At the fast end of a clockwork train, this shaft carries a pinion between two plates and an air brake outside them, at up to about 2,900 rpm. From the near plate's inner face, the far plate's inner face is at +25 mm and the near plate's outer face at -1.2; the far plate is also 1.2 mm thick. The holes are 2 mm near and 1.2 mm far. The pinion unit, with a 2 mm bore, is pressed on from the far end and sits from 17.2 to 24.4 mm. The air brake's drum has a 1.6 mm bore with a 0.3 mm lead-in at the end toward the plate, must stop at -1.7 mm, and is held by an M1.6 set screw at -5.9 so that it can be removed. A stopping blade presses on the drum with 1.3 N at -3.5 mm and brakes it with 0.6 N mm. Yearly need: 500, for indoor use.

The drum hangs outside its bearing and has to come off for service, so the shaft steps down toward both ends. I turn it from free-cutting steel and mill one flat.

The near pivot is 1.95 mm across and runs out to -1.825 mm. From there a 45° cone narrows to a 1.55 mm spindle at -2.025 mm, which carries the drum to -7.5 mm. The cone seats in the drum's lead-in and stops the drum at -1.7 mm, 0.5 mm clear of the plate. The blade's 1.3 N acts 1.5 mm from the cone's narrow end and bends the spindle to only about 5 N/mm².

A square step at -1.7 mm would miss the stop: the lead-in opens the drum's bore to 2.2 mm, so the pivot would enter by 0.125 mm and the drum would come to rest at -1.575 mm, only 0.375 mm clear of the plate. The pivot can't be wider, as it has to pass the 2 mm hole, so it runs 0.125 mm further out instead. A lead-in cut 0.05 mm too deep lets the drum 0.05 mm nearer the plate.

The flat is 0.18 mm deep and runs from the tip to -4.3 mm. The set screw bears on it, so a burr can't jam the drum's bore.

Inside the plates the body is 3.5 mm. It stops the pinion at 17.2 mm on a seat knurled to 2.02 mm. The far pivot is 1.15 mm, and the shoulders leave 0.2 mm of end play.

The model, in CadQuery:

```python
"""Fly arbor. With a flat for the drum's set screw. z runs toward the far plate; the near plate's inner face is at z = 8.4."""

import cadquery as cq

RUN, PRESS, SLIP = 0.05, 0.02, 0.1  # running play, interference, and room in a riveted or glued hole
LEAD_IN = 0.3  # on the ends of shafts and at the mouths of bores
RIM_H = 0.4
SET_SCREW = 1.6
PLATE_T = 1.2
PLATE_GAP = 25
NEAR_OUT = 7.2  # the cams and the fly are outside the near plate, the winding square outside the far one
NEAR_IN = NEAR_OUT + PLATE_T
FAR_IN = NEAR_IN + PLATE_GAP
FAR_OUT = FAR_IN + PLATE_T
END_PLAY = 0.2
GREAT_X = 19
WHEEL_T = 0.8
SHROUD_T = 1.2
LANTERN_GAP = {"cam": 4.8, "crank": 3.6, "fourth": 3.6, "fly": 3.6}  # wide enough to lift a pivot out of the far plate while in mesh
WHEEL_STEP = {name: gap / 2 + SHROUD_T + WHEEL_T / 2 for name, gap in LANTERN_GAP.items()}
LANTERN_X = {name: GREAT_X + sum(list(WHEEL_STEP.values())[:k]) for k, name in enumerate(LANTERN_GAP)}
DRUM_D = 6
DRUM_BORE = 1.6
DRUM_FROM = 1.2
DRUM_TO = NEAR_OUT - 0.5
FLY_HOLE = 2  # in the near plate
PIVOT_TO = DRUM_TO - LEAD_IN + (FLY_HOLE - RUN - DRUM_BORE) / 2  # where the fly's pivot meets the lead-in of the drum's bore
DRUM_SCREW_X = 2.5
DRUM_FLAT = 0.6
body, bore, far_hole = 3.5, 2, 1.2  # body, the lantern's bore, the hole in the far plate
FLY_T = 0.3

# Where the knurl begins and ends on which the lantern, with the fly's disc, is pressed.
shoulder = LANTERN_X["fly"] - (LANTERN_GAP["fly"] / 2 + SHROUD_T + WHEEL_T + RIM_H)
past = LANTERN_X["fly"] + LANTERN_GAP["fly"] / 2 + SHROUD_T

start = DRUM_FROM - FLY_T
drum_r = (DRUM_BORE - RUN) / 2
near_r = (FLY_HOLE - RUN) / 2
knurl_r = (bore + PRESS) / 2
slip_r = (bore - SLIP) / 2
far_r = (far_hole - RUN) / 2

profile = [
    (0, start),
    (drum_r - LEAD_IN, start),
    (drum_r, start + LEAD_IN),
    (drum_r, PIVOT_TO - (FLY_HOLE - DRUM_BORE) / 2),  # at 45 degrees, it seats in the drum's lead-in
    (near_r, PIVOT_TO),
    (near_r, NEAR_IN + END_PLAY / 2),
    (body / 2, NEAR_IN + END_PLAY / 2),
    (body / 2, shoulder),  # the lantern stops on the body's shoulder
    (knurl_r, shoulder),
    (knurl_r, past),
    (slip_r, past + LEAD_IN),
    (slip_r, FAR_IN - END_PLAY / 2),
    (far_r, FAR_IN - END_PLAY / 2),
    (far_r, FAR_OUT - LEAD_IN),
    (far_r - LEAD_IN, FAR_OUT),
    (0, FAR_OUT),
]
arbor = cq.Workplane("XZ").polyline(profile).close().revolve(360, (0, 0, 0), (0, 1, 0))

flat = (
    cq.Workplane("XY")
    .box(DRUM_D - DRUM_FLAT, 2 * DRUM_D, DRUM_SCREW_X + SET_SCREW, centered=(False, True, False))
    .translate((DRUM_FLAT, 0, 0))
)

result = arbor.cut(flat)
```
